- Keeps the bearings of two parallel pinion shafts in a robot's wrist housing. Both shafts, with bearings and wheels, must go in and come out as one unit.
- Datum: the housing floor and the axis of shaft A. Positions are (across, up) in mm; shaft B lies at (7.7, -38.0).
- Each shaft's outer bearing ring is 35 mm across and stands 0.2 mm proud of the floor. The cage and inner ring inside it need 32 mm clear.
- M3 threads in the floor: (28.0, 0), (-27.0, -7.2), (-15.3, -21.9) and (7.7, -66.0).
- The floor is the bottom of a pocket, 49 mm across round each shaft. At each thread it has a bay 12 mm across, centred 26 mm from shaft A for the first two threads and from shaft B for the others.
- A third shaft, 10 mm thick, turns at (0, 27.6) and runs into the floor. From 5.4 mm off the floor it carries a pinion 13.9 mm across.
- Wheel A is 44.5 mm across and turns 5.9 mm off the floor. Wheel B is 47.8 mm across and 33 mm off. Both are pressed on after this part is in place.
- The gears have straight teeth and put no thrust along the shafts.
- Oil bath. 1,200 a year.

The wheels are larger than the bearings and overlap each other, so neither shaft can be drawn past the other. One plate for both makes them a single unit.

It is two rings, 44 mm across, that run into each other, each with a 32 mm hole. The rings cover the outer 1.5 mm of the bearing rings and touch nothing that turns; the third shaft passes the rim of ring A at 0.6 mm. Because the bearings stand 0.2 mm proud, the screws press on them first. The ears yield at about 400 N a screw (7 x 2.5² / 4 mm³ x 220 MPa / 6 mm), which is less than a tightened M3 pulls, and bend down to the floor; those 400 N still hold the bearing rings. Between the holes 6.8 mm of metal remains.

The four screws sit on ears 7 mm wide, 28 mm from their shaft. There the heads lie just outside both wheels, and a driver reaches them with the wheels on. The ear at (-15.3, -21.9) springs from ring B, in line with shaft B, though ring A is nearer: from ring A its edge would run 0.04 mm into the pocket's wall. This way 0.5 mm is left between its tip and the wall, as at the other three.

With no gear thrust to hold, 2.5 mm sheet is enough, and it leaves 3 mm to wheel A. The plate is laser-cut from DC01 and blackened, since it lives in oil.

The part in FreeCAD (millimetres):

```python
"""Wrist retainer. It joins the cartridges of J5 (shaft A) and J6 (shaft B), whose wheels overlap, into one unit.
It is drawn where it sits in the robot's forearm: x is across and z up, with shaft A at x 109.2, z 12. The housing floor is at y 672.45, and the plate reaches from y 672.25 to 669.75."""

import math
import FreeCAD as App
import Part
from FreeCAD import Vector

NIP = 0.2  # gap under a bearing's cap, so that its screws clamp the ring
CLEAR = {3: 3.4, 4: 4.5, 5: 5.5, 6: 6.6, 8: 9, 10: 11, 12: 13.5, 14: 15.5, 16: 18}
Z = Vector(0, 0, 1)


def lift(module, teeth, shift):
    """Of the pinion's axis over the tips."""
    tip_d = module * (teeth + 2 + 2 * shift)
    depth = 1.8 * module  # how far the pinion's teeth reach in
    return tip_d / 2 - depth


def polar(d, angles, centre):
    return [centre + Vector(d / 2 * math.cos(math.radians(a)), d / 2 * math.sin(math.radians(a)), 0) for a in angles]


def ear(centre, angle, reach, width, thick):
    """A round-ended arm from the centre, its end's middle at reach."""
    r = width / 2
    a, b, c, d = Vector(0, -r, 0), Vector(reach, -r, 0), Vector(reach, r, 0), Vector(0, r, 0)
    profile = Part.Wire([
        Part.makeLine(a, b),
        Part.Arc(b, Vector(reach + r, 0, 0), c).toShape(),
        Part.makeLine(c, d),
        Part.makeLine(d, a),
    ])
    arm = Part.Face(profile).extrude(Vector(0, 0, thick))
    arm.rotate(Vector(0, 0, 0), Z, angle)
    arm.translate(centre)
    return arm


J5_PINION, J6_PINION = (2, 11, 0.15), (1.25, 11, 0.2)  # module, teeth, shift
J5_OFFSET, J6_OFFSET = 12, 26
PINION_NOSE = 32
BEARING_WIDTH, BEARING_CUP = 11.75, 10
RETAINER_T = 2.5
CAGE_ROOM = 32

WRIST_SPACER = 68
J5_CROWN_X, J6_CROWN_X, WRIST_PINION_TIP = 99.5, 123, 794
WRIST_PINIONS = [
    Vector(J5_CROWN_X + lift(*J5_PINION), J5_OFFSET, 0),
    Vector(J6_CROWN_X - lift(*J6_PINION), -J6_OFFSET, 0),
]
WRIST_FLOOR = WRIST_PINION_TIP - (PINION_NOSE + BEARING_WIDTH + WRIST_SPACER + BEARING_CUP - NIP)
WRIST_EARS = list(zip(WRIST_PINIONS, ((0, 195), (145, 270))))  # the retainer's screws stand outside the wheels, where a driver reaches them

# The plate is drawn flat in XY, then stood up against the housing floor
bodies, openings = [], []
for centre, angles in WRIST_EARS:  # each ear lies in line with its own shaft, as its bay in the housing does
    disc = Part.makeCylinder(22, RETAINER_T, centre)
    disc.rotate(centre, Z, angles[0])  # keeps the seam under an ear
    bodies.append(disc)
    bodies += [ear(centre, angle, 28, 7, RETAINER_T) for angle in angles]
    openings.append(Part.makeCylinder(CAGE_ROOM / 2, RETAINER_T + 2, centre - Z))
    openings += [Part.makeCylinder(CLEAR[3] / 2, RETAINER_T + 2, spot - Z) for spot in polar(56, angles, centre)]

retainer = bodies[0].multiFuse(bodies[1:]).removeSplitter()
retainer = retainer.cut(openings).removeSplitter()

stand = App.Placement(Vector(0, WRIST_FLOOR - NIP, 0), App.Rotation(Vector(1, 0, 0), 90))
result = retainer.transformed(stand.toMatrix())
Part.show(result)
```
